The lower leg of a walking brace is set to length by lapping two flat bars and screwing them together at two places 30 mm apart. Design the piece between screw head and outer bar.

- Outer bar: aluminium, 18 mm wide and 5 mm thick, with a plain 5.5 mm hole on its middle line.
- Inner bar: 5 mm thick, tapped M5. The screw must fill this thread and not come out toward the skin.
- Screw: M5 x 14, countersunk, head 11.2 mm across.
- The joint carries 15 N m in the plane of the bars, so 500 N at each screw.
- Trousers slide over the outside, so there may be no sharp edge and no standing head.
- Sweat; reset by the fitter for each wearer.
- Two such joints on each leg: 200 pieces a year.

Sinking the screw head straight into the bar would take 11.2 mm out of its 18 mm width. A thick washer takes the countersink instead, and the bar keeps its 5.5 mm hole.

The screw fixes the height. Of its 14 mm, 5 go through the outer bar and 5 must fill the thread, which leaves 4 mm. The countersink is 2.85 mm deep in that, with 1.15 mm of straight hole under it.

A diameter of 19 mm covers the bar's full width and spreads the clamping force, since friction has to carry much of the 500 N. The upper edge is rounded by 3 mm, so cloth runs over it, and a land 0.9 mm wide remains round the screw head. The lower edge stands 0.5 mm past the bar on either side, where cloth would catch on a sharp corner, so it is rounded by 0.5 mm. That leaves a flat underside 18 mm across, still the bar's full width. It is a round piece in small numbers, so it is turned from 6061-T6 bar, the same alloy class as the bars it clamps.

The model, in build123d:

```python
"""Clamp washer."""

from build123d import *

WASHER_D, WASHER_H = 19, 4
CLEAR = {2: 2.4, 2.5: 2.9, 3: 3.4, 4: 4.5, 5: 5.5}
SUNK_HEAD = 2.24  # ISO 10642, times the thread
UP, DOWN = (Align.CENTER, Align.CENTER, Align.MIN), (Align.CENTER, Align.CENTER, Align.MAX)


def sink(places, d, head, depth):
    with Locations(*places):
        Cylinder(d / 2, depth, align=DOWN, mode=Mode.SUBTRACT)
    with Locations(*[place * Pos(0, 0, 0.5) for place in places]):
        Cone(d / 2, head / 2 + 0.5, (head - d) / 2 + 0.5, align=DOWN, mode=Mode.SUBTRACT)


with BuildPart() as washer:
    Cylinder(WASHER_D / 2, WASHER_H, align=UP)
    fillet(washer.edges().group_by(Axis.Z)[-1], 3)
    fillet(washer.edges().group_by(Axis.Z)[0], 0.5)  # it stands out so far past the bar
    sink([Pos(0, 0, WASHER_H)], CLEAR[5], SUNK_HEAD * 5, WASHER_H)

result = washer.part
```
